- Where: the main pivot of a bell crank in a palletizing robot's levelling linkage.
- Job: closes the hub, keeps dust out and grease in, and holds the outer taper roller bearing's cup in place.
- Hub: a flat face 116 mm in diameter, the datum; a bore of 79.95 mm; six M8 threads on a 98 mm circle.
- Cup: its back lies 6 mm below the face. It may be touched only outside 73 mm diameter, as the cage needs the rest.
- Inside: a washer, 49 mm in diameter, with screw heads that stand 8.3 mm above the face. They turn relative to the cap.
- Thrust from the cup: estimated at up to 12 kN in an emergency stop.
- 300 a year.

Since the cup's back lies 6 mm down the bore, the cap gets a 6 mm spigot that presses the cup home as the screws are tightened. The spigot is 79.91 mm in diameter, so it slides into the bore by hand. It is hollowed to 73 mm, which leaves only the permitted rim on the cup; 12 kN on that narrow ring, less its chamfer and the cup's rounded corner, is about 34 MPa.

The hollow runs on to 9.5 mm above the hub's face, 1.2 mm clear of the turning screw heads. The cap is 12 mm thick there, so a 2.5 mm skin closes it, while the full 12 mm remains under the six M8 screws.

C45 bar suits a round piece with a loaded rim. Spigot, hollow and rim are turned in one chucking and so run true to each other. The face and bolt circle follow.

CAD program (OpenSCAD, mm):

```openscad
// Hub cap.

$fn = 192;
eps = 0.01;

SLIP = 0.04;  // comes off a pilot, or a journal under a standing load, that is put in by hand (f6)
CUP_GRIP = 0.05;  // by which a bore is smaller than its bearing's cup (P7)
CLEARANCE = 9;  // M8

B30208_OD = 80;
ABUTMENT = 3.5;
CAP_SPIGOT = 6;
CAP_THICK = 12;
CAP_HOLLOW = 9.5;
HUB_CAP_PCD = 98;
HUB_CAP_COUNT = 6;
BELL_HUB = 116;

module ring(pcd, count, first = 0) {
    for (k = [0 : count - 1])
        rotate([0, 0, first + 360 * k / count])
            translate([pcd / 2, 0, 0])
                children();
}

// z = 0 bears on the hub's face; the spigot reaches depth below it, and the hollow is bore in diameter.
module cap_profile(d, od, depth, bore) {
    spigot = (od - CUP_GRIP - SLIP) / 2;
    hollow = bore / 2;
    top_chamfer = 1;
    chamfer = 0.5;

    polygon([
        [0, CAP_THICK],
        [d / 2 - top_chamfer, CAP_THICK],
        [d / 2, CAP_THICK - top_chamfer],
        [d / 2, chamfer],
        [d / 2 - chamfer, 0],
        [spigot, 0],
        [spigot, -depth + chamfer],
        [spigot - chamfer, -depth],
        [hollow + chamfer, -depth],
        [hollow, -depth + chamfer],
        [hollow, CAP_HOLLOW],
        [0, CAP_HOLLOW]
    ]);
}

module cap_holes() {
    ring(HUB_CAP_PCD, HUB_CAP_COUNT)
        translate([0, 0, -eps])
            cylinder(d = CLEARANCE, h = CAP_THICK + 2 * eps);
}

difference() {
    rotate_extrude()
        cap_profile(BELL_HUB, B30208_OD, CAP_SPIGOT, B30208_OD - 2 * ABUTMENT);  // presses the outer cup home
    cap_holes();
}
```
